Four of these hold the front head and motor housing of an electric cylinder against its bearing block. They stand on a 90 mm square, outside the seals, so hose water can reach them.

Distances run rearward from the head's front face. Each corner of the head has an open pocket, 7 mm deep, whose inner walls are 7.25 mm from the bolt's axis. A socket spanner must fit in there, and nothing may stand out of the pocket. From the pocket floor, 6.6 mm holes lead through head and housing, both aluminium, to the block at 250 mm. The block is aluminium too, with M6 x 1 threads 20 mm deep.

Normal thrust bypasses this joint. The worst case is the rod driven against its front stop at the peak of 7,800 N, or 1,950 N for each of the four. The body can warm from 25 to 100 °C. We need 2,400 a year.

At 2,400 a year a long plain bolt is a job for cold heading: the head is upset from 304 wire, the hexagon trimmed and the thread rolled. Passivated stainless stands the hosing.

It also suits the warm joint. Over the 243 mm clamped, aluminium outgrows 304 by 6e-6 x 243 x 75 = 0.11 mm. Against carbon steel it would be 0.20 mm, and warming would stretch the bolt nearly twice as far.

The hexagon is 10 mm across flats, which leaves room for a thin-walled socket in the pocket. At 4 mm high it lies 3 mm below the front face.

The bolt is 260 mm long under the head, so 17 mm enters the block, nearly three diameters for the softer aluminium thread, with 3 mm of thread to spare beyond the tip. Only the last 24 mm is threaded; the rest is a plain 6 mm shank. At 1,950 N the thread's 20.1 mm² adds at most 97 MPa to the tightening stress.

CAD program (CadQuery, mm):

```python
"""Tie bolt.

z = 0 is the underside of the bolt's head, on the pocket floor 7 mm behind the front face; +Z points to the front.
"""

import math

import cadquery as cq

TIE_D, TIE_AF, TIE_CORNERS, TIE_HEAD, TIE_EDGE = 6, 10, 11.6, 4, 0.8
TIE_L = 260

head = (
    cq.Workplane("XY")
    .circle(TIE_CORNERS / 2)
    .extrude(TIE_HEAD)
    .faces(">Z")
    .edges()
    .chamfer(TIE_EDGE)
)
hexagon = cq.Workplane("XY").polygon(6, TIE_AF / math.cos(math.pi / 6)).extrude(TIE_HEAD)

shank = (
    cq.Workplane("XY")
    .circle(TIE_D / 2)
    .extrude(-TIE_L)
    .faces("<Z")
    .edges()
    .chamfer(TIE_D / 10)
)

bolt = head.intersect(hexagon).union(shank)

result = bolt
```
